At dusk the pilot of a toy quadcopter finds it by a lamp under each arm. This piece closes the opening, spreads the light and holds the lamp. Heights are from the ledge inside the arm, on which it rests.
- Opening: 11.95 x 6.55 mm with nearly half-round ends. The arm's outer face is about 3.6 mm below the ledge.
- The ledge is 0.8 mm wide all round. Fitting is from above, inside the arm.
- Lamp: 3 mm LED, 5.15 mm long, with a 3.8 mm rim at its back; it points down and is glued in.
- A stop on the body's upper half ends 1.1 mm above the ledge, 6.4 mm from the middle toward the rotor.
- Fingers will push on it from below.
- 400,000 a year.

It must be clear, cheap and stiff enough to press into place, so I mould it in SAN.

The body is 12 x 6.6 mm, 0.05 mm larger than the opening, and holds by that press. A flange 0.9 mm thick rests on the ledge, so the lens can't fall out. Pushed from below, it meets the stop after 0.2 mm.

The face lies 4.1 mm below the ledge, about half a millimetre proud of the arm, and its edge is rounded by 1.5 mm. That lets light out sideways as well as down. The inside is hollowed to walls of about 0.9 mm, which avoids a thick block that would sink as it cools. Only beside the lamp, where the tube runs into the long walls, is it thicker: 1.7 mm, and 2.5 mm at the flange. It may sink a little there. The arm hides that, but the press is only 0.025 mm a side, so the middle of the long sides may lose its grip; the ends and the rest of the sides still hold.

A tube rises from the face to 2.3 mm above the ledge. Its bore is 3.25 mm at the mouth, which guides the LED and leaves room for glue. The lamp's rim lands on the top of the tube, and that sets its depth.

The model, in build123d:

```python
"""Lens. Z is up from the seam between the body's halves; the ledge is at z = -8.8."""

import math
from build123d import *

WALL = 0.8
DRAFT = 1
RIB_DRAFT = 0.6
LENS = (12, 6.6)
LENS_Z = (-12.9, -8.8)  # face, underside of the flange
LENS_FLANGE = 0.9
LAMP_D = 3
LAMP_Z = -6.5


def slope(degrees):
    return math.tan(math.radians(degrees))


def peg(d, z0, z1, draft=0, x=0, y=0):
    """A round peg, boss or hole that is d across at z0, and widens by draft on its way to z1."""
    plane = Plane((x, y, z0), z_dir=(0, 0, math.copysign(1, z1 - z0)))
    length = abs(z1 - z0)
    return Solid.make_cone(d / 2, d / 2 + length * slope(draft), length, plane) if draft else Solid.make_cylinder(d / 2, length, plane)


def block(xs, ys, z0, z1, draft=0, corner=0):
    """A block or pocket that spans xs and ys at z0, and widens by draft on its way to z1."""
    more = max(abs(z1 - z0) * slope(draft), 0)
    length, width = xs[1] - xs[0] + 2 * more, ys[1] - ys[0] + 2 * more
    wide, narrow = (z1, z0) if draft > 0 else (z0, z1)
    with BuildPart() as part:
        with BuildSketch():
            RectangleRounded(length, width, corner + more) if corner else Rectangle(length, width)
        extrude(amount=abs(z1 - z0), taper=abs(draft))
    return Pos(sum(xs) / 2, sum(ys) / 2, wide) * Rot(180 * (narrow < wide), 0, 0) * part.part.solid()


def span(size, middle=0):
    return (middle - size / 2, middle + size / 2)


def oval(size, x, z0, z1, draft=0, more=0):
    """A block with nearly half-round ends."""
    length, width = size[0] + 2 * more, size[1] + 2 * more
    return block(span(length, x), span(width), z0, z1, draft, 0.45 * size[1] + more)


face, flange = LENS_Z
with BuildPart() as lens:
    add(oval(LENS, 0, flange, face))
    fillet(lens.edges().group_by(Axis.Z)[0], 1.5)
    add(oval(LENS, 0, flange, flange + LENS_FLANGE, 0, WALL))
    add(oval(LENS, 0, flange + LENS_FLANGE, face + 1, -DRAFT, -0.9), mode=Mode.SUBTRACT)
    add(peg(LAMP_D + 2.2, LAMP_Z, face + 0.9, DRAFT))
    add(peg(LAMP_D + 0.25, LAMP_Z, face + 1, -RIB_DRAFT), mode=Mode.SUBTRACT)

result = lens.part
```
